Behind the staples in a plier stapler, a small slider passes on the feed spring's force, from 2.3 N when empty to about 8 N with the spring solid. It rides on a rail 11.4 mm wide and 6 mm high, in a channel 13.1 mm wide. The rail is a trough of 0.6 mm sheet, open at the top and 10.2 mm wide inside. The slider's datum is the rear of the staple chute: with the magazine empty it must reach 0.1 mm into the chute to hold the last staple, yet give way if the driving blade comes down with no staple there. Stops inside the rail, 2.6 mm high from its underside and 5.8 mm across overall, then meet it 14.4 mm behind the datum. A 2 mm rod runs through it, centred 1.1 mm below the rail's top, and the 4.2 mm spring on that rod pushes from behind. The rod's flattened end, 3 mm wide, must not pass through. 200,000 a year are needed.

An inverted channel copies the staple's own shape: 12.7 mm wide with 6 mm legs, so it pushes where the staple is stiff. At 0.5 mm thick it leaves 11.7 mm inside, enough to slide over the rail. Legs 13 mm long keep it from tipping.

At the rear, the back of the channel bends down into a tab 9 mm wide and 5.4 mm deep. The spring presses on one face, and the rail's stops meet the other. A slot 2.3 mm wide passes the 2 mm rod but holds back its 3 mm end.

The front of the back sheet is set back 0.3 mm, and the legs slope forward from there over their upper part. A blade descending into an empty chute therefore misses the flat top, meets the slopes and shoves the slider back. DC01 bends easily and is strong enough for 8 N. A progressive die makes it, followed by tumbling and nickel plating.

The model, in OpenSCAD:

```openscad
// Pusher. X = 0 is the front of its legs, 0.1 mm ahead of the chute's rear when the magazine is empty, and X runs rearward.
// Z = 0 is the top of its back. FLOOR, BED, CROWN_Z and ROD_Z are heights in the stapler; only CROWN_Z - ROD_Z shapes this part.

$fn = 96;

CROWN = 12.7;
LEG = 6;
STAPLE_WIRE = 0.5;
MAG_T = 0.8;
PUSHER_T = 0.5;
FOLD_R = 0.4;
FLOOR = -13.3;
BED = FLOOR + MAG_T;
CROWN_Z = BED + LEG + STAPLE_WIRE;
ROD_Z = -7.6;
PUSHER_L = 15;
PUSHER_LEG_L = 13;
PUSHER_TAB_W = 9;
PUSHER_TAB_H = 5.4;
PUSHER_SLOT = 2.3;
PUSHER_RELIEF = 0.3;
PUSHER_RAMP = 2.5;
eps = 0.01;

// Section of a block from bottom up to top, with its upper corners rounded by r
module block(width, top, r, bottom = -LEG) {
    hull() {
        translate([-width / 2, bottom])
            square([width, top - r - bottom]);
        for (side = [-1, 1])
            translate([side * (width / 2 - r), top - r])
                circle(r);
    }
}

module channel() {
    rotate([90, 0, 90])
        linear_extrude(PUSHER_LEG_L)
            difference() {
                block(CROWN, 0, FOLD_R + PUSHER_T);
                block(CROWN - 2 * PUSHER_T, -PUSHER_T, FOLD_R, -LEG - eps);
            }
}

// Side view of a plate from start to the corner at (x, z), which is rounded by r
module bend(start, x, z, r) {
    hull() {
        translate(start)
            square([x - start[0], z - r - start[1]]);
        translate(start)
            square([x - r - start[0], z - start[1]]);
        translate([x - r, z - r])
            circle(r);
    }
}

// The tab at its back takes the spring, and has a slot for the rod
module tab() {
    rotate([90, 0, 0])
        linear_extrude(PUSHER_TAB_W, center = true)
            difference() {
                bend([0, -PUSHER_TAB_H], PUSHER_L, 0, FOLD_R + PUSHER_T);
                bend([-eps, -PUSHER_TAB_H - eps], PUSHER_L - PUSHER_T, -PUSHER_T, FOLD_R);
            }
}

module slot() {
    translate([PUSHER_LEG_L, 0, 0])
        rotate([90, 0, 90])
            linear_extrude(PUSHER_L - PUSHER_LEG_L + eps)
                hull()
                    for (side = [-1, 1])
                        translate([0, side * (CROWN_Z - ROD_Z)])
                            circle(d = PUSHER_SLOT);
}

// Its legs reach into the chute to hold the last staple; an empty blade misses the roof and shoves them back by their ramps
module relief() {
    rotate([90, 0, 0])
        linear_extrude(2 * CROWN, center = true)
            polygon([
                [-eps, eps],
                [-eps, -PUSHER_RAMP],
                [0, -PUSHER_RAMP],
                [PUSHER_RELIEF, -PUSHER_T - FOLD_R],
                [PUSHER_RELIEF, eps]
            ]);
}

difference() {
    union() {
        channel();
        tab();
    }
    slot();
    relief();
}
```
